- Rear face and inner side of a slide-in power module, 103 x 84 x 336 mm, for a disk shelf.
- Datum: middle of the rear face; x toward the mains inlet, z up.
- Case: closes the other sides. Its top and bottom have inner faces at z ±41.2, and its outer side at x 50.7. Top and bottom each have two 3.3 mm rivet holes: at x 36, 8 mm before the face, and at x −44.5, 300 mm before it.
- Fan, 80 mm, 36 mm hub: centre x −10.5, screws 71.5 mm apart. With the shutter before it, it fills an 80 mm square up to 114.8 mm before the face.
- A latch's foot lies on the face under the two fan screws by the inner side, from x −51 to −42.7.
- Mains inlet 19.4 x 27.4 mm at (39.5, −17), with a fixing ear 18.8 mm above its middle. Switch 19.2 x 12.8 mm at (39.5, 13).
- Four 3 mm lamps at (36.5, 32), (44, 32), (36.5, 24) and (44, 24).
- A cord retainer's push-in head, 3.8 mm, at (18, −21).
- The fan also draws air from a neighbouring unit through the inner side, 98 to 154 mm before the face, about 20 mm above the middle. A 3 mm gap along the outside of this side spreads the air. Half of the modules are fitted upside down.
- Fingers must not reach the mains parts. The sheet must earth to the case.
- Needed: 80,000 a year.

Two sides at a right angle make one bent sheet, and at 80,000 a year a progressive die can pierce the grille over several stations. Galvanised steel 0.8 mm thick is enough for a shell that the case closes. Tabs folded at top and bottom lie under the case and take four 3.2 mm rivets, which also earth the cover.

The grille is a honeycomb of cells 4.8 mm across at 5.7 mm pitch. That is (4.8 / 5.7)² = 71% open, with bars of 0.9 mm. It forms a ring: the middle stays solid over the fan's hub, and so do the places round the fan screws and the cord retainer, and the strip under the latch's foot.

The inlet and switch openings are 0.2 mm larger than the bodies, and a rivet hole takes the inlet's ear.

Eighteen slots in the inner side let the neighbour's air in. They stand in two rows, 20 mm above and below the middle, so one cover works either way up. At 4.5 mm wide they keep fingers out. Rows centred on the neighbour's air would begin 99.8 mm before the face, and the shutter's frame reaches 114.8 mm. It would shut two slots in each row and two thirds of a third, so 30% of the opening would be lost. Both rows therefore stand 16 mm further from the face and begin at 115.8 mm, clear of the frame. The air that arrives beside the shutter reaches them along the 3 mm gap.

The part in FreeCAD (millimetres):

```python
"""Power cover. Inner side and rear face, with the fan's grille."""

import FreeCAD as App
import Part
from FreeCAD import Vector
from math import cos, hypot, radians, sin

SIDES = (1, -1)  # both ways from a middle
RIVET_HOLE = 3.3
STOP_Y = 218
PSU_Y = 554
PSU_W = 51.5
PSU_H = 42
PSU_T = 0.8
PSU_L = PSU_Y - STOP_Y
FAN_X = -10.5
FAN_HOLES = 71.5
FAN_SCREW_HOLE = 5
FAN_SCREWS = [(FAN_X + i * FAN_HOLES / 2, k * FAN_HOLES / 2) for i in SIDES for k in SIDES]
CELL, CELL_PITCH = 4.8, 5.7
INLET, INLET_SIZE, SWITCH, SWITCH_SIZE = (39.5, -17), (19.4, 27.4), (39.5, 13), (19.2, 12.8)  # their bodies, behind the bezels
INLET_EAR = 18.8
GREEN_LAMP, AMBER_LAMPS = (36.5, 32), [(44, 32), (36.5, 24), (44, 24)]
CASE_RIVETS = [(36, -8), (-44.5, -300)]
RETAINER = (18, -21)
SIDE_VENTS = (408, 428, 448)
VENT, VENT_PITCH = 4.5, 6  # slots that keep a finger from the mains
VENT_SHIFT = 16  # from the middle of the neighbour's air, to clear the shutter before the fan


def pm(half, at=0):
    return at - half, at + half


def block(x, y, z):
    return Part.makeBox(x[1] - x[0], y[1] - y[0], z[1] - z[0], Vector(x[0], y[0], z[0]))


def bent(path, t, depth):
    """Bent sheet along the middle line of its section; the inside radius is one thickness."""
    start, corner, end = (Vector(*p) for p in path)
    u = (start - corner).normalize()
    v = (end - corner).normalize()
    centre = corner + (u + v) * (1.5 * t)
    diagonal = (u + v).normalize()
    outer = [start - v * (t / 2), centre - v * (2 * t), centre - u * (2 * t), end - u * (t / 2)]
    inner = [end + u * (t / 2), centre - u * t, centre - v * t, start + v * (t / 2)]
    edges = [
        Part.LineSegment(outer[0], outer[1]).toShape(),
        Part.Arc(outer[1], centre - diagonal * (2 * t), outer[2]).toShape(),
        Part.LineSegment(outer[2], outer[3]).toShape(),
        Part.LineSegment(outer[3], inner[0]).toShape(),
        Part.LineSegment(inner[0], inner[1]).toShape(),
        Part.Arc(inner[1], centre - diagonal * t, inner[2]).toShape(),
        Part.LineSegment(inner[2], inner[3]).toShape(),
        Part.LineSegment(inner[3], outer[0]).toShape(),
    ]
    return Part.Face(Part.Wire(edges)).extrude(Vector(*depth))


def mirrored(shapes):
    """The shapes, and their likes at the other end of z."""
    return shapes + [s.mirror(Vector(0, 0, 0), Vector(0, 0, 1)) for s in shapes]


def rear_hole(point, diameter):
    return Part.makeCylinder(diameter / 2, PSU_T, Vector(point[0], 0, point[1]), Vector(0, -1, 0))


def rear_cell(point):
    r = CELL / cos(radians(30)) / 2
    angles = [radians(60 * i) for i in range(6)]
    corners = [Vector(point[0] + r * cos(a), 0, point[1] + r * sin(a)) for a in angles]
    return Part.Face(Part.makePolygon(corners + corners[:1])).extrude(Vector(0, -PSU_T, 0))


def honeycomb():
    step = CELL_PITCH * cos(radians(30))
    cells = [(FAN_X + i * step, (k + i % 2 / 2) * CELL_PITCH) for i in range(-6, 8) for k in range(-7, 7)]
    ring = [(x, z) for x, z in cells if 19 < hypot(x - FAN_X, z) < 43 and abs(z) < 38]
    return [(x, z) for x, z in ring if all(hypot(x - u, z - v) > 6.3 for u, v in (*FAN_SCREWS, RETAINER))]


t, x, z = PSU_T, PSU_T / 2 - PSU_W, PSU_H - 1.5 * PSU_T
(tab_x, _), (_, tab_y) = CASE_RIVETS
edge = z + 0.2
sheet = bent([(x, 1 - PSU_L, -edge), (x, -t / 2, -edge), (PSU_W - 1.1, -t / 2, -edge)], t, (0, 0, 2 * edge))
reliefs = [
    block(pm(6, tab_x), (-t, 0), (z - 2, PSU_H)),
    block(pm(t, x), pm(9, tab_y), (z - 2, PSU_H)),
]
tabs = [
    bent([(tab_x - 5, -t / 2, z - 2), (tab_x - 5, -t / 2, z), (tab_x - 5, -14, z)], t, (10, 0, 0)),
    bent([(x, tab_y + 8, z - 2), (x, tab_y + 8, z), (x + 12, tab_y + 8, z)], t, (0, -16, 0)),
]
rivets = [Part.makeCylinder(RIVET_HOLE / 2, t, Vector(px, py, z - t / 2)) for px, py in CASE_RIVETS]
tabs = [tab.cut(rivet) for tab, rivet in zip(tabs, rivets)]
cover = sheet.cut(mirrored(reliefs)).fuse(mirrored(tabs)).removeSplitter()

openings = [rear_hole(p, FAN_SCREW_HOLE) for p in FAN_SCREWS]
openings += [rear_hole(p, 3.2) for p in [GREEN_LAMP, *AMBER_LAMPS]]
openings.append(rear_hole(RETAINER, 4))
for at, size in ((INLET, INLET_SIZE), (SWITCH, SWITCH_SIZE)):
    openings.append(block(pm((size[0] + 0.2) / 2, at[0]), (-t, 0), pm((size[1] + 0.2) / 2, at[1])))
openings.append(rear_hole((INLET[0], INLET[1] + INLET_EAR), RIVET_HOLE))
cover = cover.cut(openings)

vents = [(SIDE_VENTS[1] - PSU_Y - VENT_SHIFT + k * VENT_PITCH, s * 20) for k in range(-4, 5) for s in SIDES]
slot = block((-PSU_W, t - PSU_W), pm(VENT / 2), pm(16 / 2))
slot = slot.makeFillet(2, [e for e in slot.Edges if e.BoundBox.XLength > t / 2])
cover = cover.cut([slot.translated(Vector(0, vy, vz)) for vy, vz in vents])

cover = cover.cut([rear_cell(p) for p in honeycomb()])

result = cover
Part.show(result)
```
